Where a robot's wiring passes through its shoulder and elbow pivots, it rubs on the edges of a cast aluminium passage. We want something smooth between them.

Take the seat around the passage's mouth as datum. The passage is 44 mm across and 13 mm long, with a 2 mm chamfer at the mouth, and ends in a plain edge. The seat lies in a recess 55 mm across and 1 mm deep. Behind the far edge there are 5 mm of free room, 50 mm across.

The wiring is a greased, braided bundle up to 12 mm thick that bends over both ends while the joint swings up to 240°. Keep 35 mm clear for it. The side forces are small, but the liner must not creep out. It goes in by hand from the mouth's side, after the joint is closed, and nobody can reach the far end.

Two per robot, 3,000 a year.

A moving bundle wants a slippery surface without edges, and 3,000 a year pay for a mould, so the liner is moulded in acetal.

It is a sleeve of 43.8 mm outside diameter with a 54 mm rim that lies in the recess. Since the far end can't be reached, it locks itself: a barb stands 0.4 mm proud of the passage's radius and snaps out behind the far edge, with 0.1 mm of end play. A 3.5 mm taper leads it in. Squeezing a closed ring through would take a strain of 0.4 / 22 = 1.8%, which acetal bears, but a hand can't do it. Such a ring, some 2.2 mm thick, would push back with about 4 kN all round. With the taper's 8° and a friction of 0.15, pressing it in would take 0.3 x 4 = 1.2 kN, and a hand gives 0.2 kN at best.

So the barb stands only on four tongues 10 mm wide, each between two slits 1 mm wide that run 12 mm up from the nose and end short of the mouth's curve. A tongue bends by 0.4 mm under 3 x 2,700 x 8.9 x 0.4 / 8.5³ = 47 N, so the push falls to 0.3 x 4 x 47, about 56 N. The strain at its root is 1.5 x 2.2 x 0.4 / 8.5² = 1.8%, which acetal bears too. The slits' edges in the bore and round the nose are rounded by 0.5 mm, so that they don't catch the braid.

The mouth is rounded with a 5 mm radius. The sleeve's outside follows the passage's chamfer there, which leaves material behind that curve. The far end is rounded too.

The wall is 1.8 mm at the mouth and thickens slightly inward with the draft. At its narrowest the bore still clears 39 mm. The nose reaches 3.6 mm past the edge, within the free room.

The part in CadQuery (millimetres):

```python
"""Trunnion liner. The harness slides on it through a trunnion, behind whose end it snaps; z = 0 under its flange"""

import math
import cadquery as cq

DRAFT = 1.5  # degrees, dies and moulds
LINK_FAR = 43
CHEEK_FLOOR = 49.5
B6810_WIDTH = 7


def lean(length):
    """What the draft takes off over a length."""
    return abs(length) * math.tan(math.radians(DRAFT))


TRUNNION_END = LINK_FAR - B6810_WIDTH + 0.5
TRUNNION_BORE = 44
TRUNNION_LEAD = 2
LINER_FLANGE, LINER_WALL, LINER_PLAY, LINER_BARB, LINER_NOSE = 54, 1.8, 0.1, 0.4, 3.5
LINER_CATCH = TRUNNION_END - CHEEK_FLOOR - LINER_PLAY
# The barb stands on four tongues, each between two slits, so that a hand can press the liner in
TONGUES = (45, 135, 225, 315)  # degrees
SLIT_WIDTH, SLIT_LENGTH, SLIT_EDGE, SLIT_TURN = 1, 12, 0.5, 15  # turn: from a tongue's middle to its slits, in degrees

outer, barb, end = TRUNNION_BORE / 2 - LINER_PLAY, TRUNNION_BORE / 2 + LINER_BARB, LINER_CATCH - LINER_NOSE

slit_top = end + SLIT_LENGTH

slit = (
    cq.Workplane("YZ", origin=(outer - 5, 0, end))
    .slot2D(2 * SLIT_LENGTH, SLIT_WIDTH, 90)
    .extrude(10)
)

nose = (outer - LINER_WALL - lean(end), end)
rim = (LINER_FLANGE / 2, LINER_WALL)
mouth = (outer - LINER_WALL, LINER_WALL)
section = cq.Sketch().polygon(
    [nose, (outer, end), (outer, -TRUNNION_LEAD), (outer + TRUNNION_LEAD, 0), (LINER_FLANGE / 2, 0), rim, mouth, nose]
)
for (r, z), blend in ((nose, LINER_WALL), (rim, 1), (mouth, 5)):
    section = section.reset().vertices(cq.selectors.NearestToPointSelector((r, z, 0))).fillet(blend)

liner = cq.Workplane("XZ").placeSketch(section.reset()).revolve(360, (0, 0, 0), (0, 1, 0))

# barbs, which end in the slits
tongue_barb = (
    cq.Workplane("XZ")
    .polyline([(outer - 1, LINER_CATCH), (outer, end), (barb, LINER_CATCH)])
    .close()
    .revolve(2 * SLIT_TURN, (0, 0, 0), (0, 1, 0))
)
for turn in TONGUES:
    liner = liner.union(tongue_barb.rotate((0, 0, 0), (0, 0, 1), turn - SLIT_TURN))
for turn in TONGUES:
    for side in (-1, 1):
        liner = liner.cut(slit.rotate((0, 0, 0), (0, 0, 1), turn + side * SLIT_TURN))

# The rounding starts at the slits' tops in the bore, and runs on down both edges and round the nose
tops = liner.edges().filter(lambda e: abs(e.positionAt(0.5).z - slit_top) < 0.1).sort(lambda e: e.Center().Length)
liner = liner.newObject(tops.vals()[:2 * len(TONGUES)]).fillet(SLIT_EDGE)

result = liner
```
